- Pressed upward by a hand under a high chair's seat slider, it withdraws the pin that locks the height.
- Datum: the pin's axis and the housing's inner rim; depth is measured outward from the rim.
- Pin: 6 mm, with a 13 mm collar whose outer face is 28 deep when locked. It must move 6 inward.
- A spring pushes the pin outward with about 10 N locked and 16 N withdrawn. It must also return the button.
- Housing: 24 mm inside radius, end wall 46.5 deep. Its opening below is 25.4 wide at the rim, drafted to 24.4 at the end wall, and the boss ends 27 below the axis. A cap of 26 mm radius closes the rim.
- Hand travel: 10 mm, with a stop at both ends.
- Force at the hand: no more than 40 N.
- 80,000 a year, two per chair.

Ten millimetres of hand travel must become six of pin travel, so the button carries a ramp with a slope of 0.6. At full stroke 16 N × 0.6 is about 10 N before friction, well inside 40 N. The slope is also steep enough for the spring to drive the button back down through the collar.

The ramp is the edge of two ribs, one on each side of the pin, so the collar is pushed evenly. Behind them a 3 mm wall has a slot 6.2 mm wide. The pin runs in it, and the slot's ends stop the stroke both ways, which needs no extra stop.

The finger end is 24 mm wide and reaches 37 mm below the axis, so it stands out by its own 10 mm stroke.

Acetal slides well on steel and on the housing. The body is moulded hollow, cored from the ramp's side.

The hollow's mouth faces the seat. Without ribs, the finger end would show an opening 18 mm wide and 8 mm high below the cap, which a child's finger can enter and which the 10 mm stroke shuts against the cap's edge. So two upright ribs, 2 mm thick at the mouth and flush with it, part the finger end's hollow into three gaps of 4.7 mm, too narrow for a finger.

CAD program (CadQuery, mm):

```python
"""Height button."""

import cadquery as cq

DRAFT = 0.6
WALL = 3
RIB = 2
PLAY = 0.2
PIN_D = 6
SLIDER_DEEP = 49.5
COLLAR_D = 13
COLLAR_AT = 28
SQUEEZE, PIN_STROKE, SQUEEZE_WIDTH, SQUEEZE_BOTTOM = 10, 6, 24, -37


def drafted(z, amount, right, y0, y1):
    """A block symmetric about Y, extruded from z with draft: it narrows away from there."""
    return (
        cq.Workplane("XY", origin=(0, (y0 + y1) / 2, z))
        .rect(2 * right, y1 - y0)
        .extrude(amount, taper=DRAFT)
    )


back, slot, top = SLIDER_DEEP - WALL - 0.1, PIN_D / 2 + 0.2, 8
touch, slope = -((COLLAR_D / 2) ** 2 - slot**2) ** 0.5, PIN_STROKE / SQUEEZE
ramp = [(y, COLLAR_AT + slope * (y - touch)) for y in (top, -20)]  # draws the pin back by its collar

# The stem starts at y = -30, well inside the wide block
button = drafted(back, 0.5 - back, SQUEEZE_WIDTH / 2, SQUEEZE_BOTTOM, -21).union(
    drafted(back, 0.5 - back, slot + 3.6, -30, top)
)
hollow = drafted(0.5, back - WALL - 0.5, slot + 0.45, -21, top + 1)

# Two ribs part the finger end's hollow into gaps too narrow for a child's finger
gap = (SQUEEZE_WIDTH - 2 * WALL - 2 * RIB) / 3
pocket = drafted(0.5, back - WALL - 0.5, gap / 2, SQUEEZE_BOTTOM + WALL, -24)
for x in (-gap - RIB, 0, gap + RIB):
    hollow = hollow.union(pocket.translate((x, 0, 0)))
button = button.cut(hollow)

below_ramp = (
    cq.Workplane("YZ")
    .polyline([*ramp, (-22, 0), (top + 1, 0), (top + 1, ramp[0][1])])
    .close()
    .extrude(SQUEEZE_WIDTH, both=True)
)
button = button.cut(below_ramp)

# the pin in this slot ends the stroke both ways
pin_slot = (
    cq.Workplane("XY", origin=(0, -SQUEEZE / 2, back))
    .slot2D(SQUEEZE + PIN_D + PLAY, PIN_D + PLAY, 90)
    .extrude(-WALL)
)
result = button.cut(pin_slot)
```
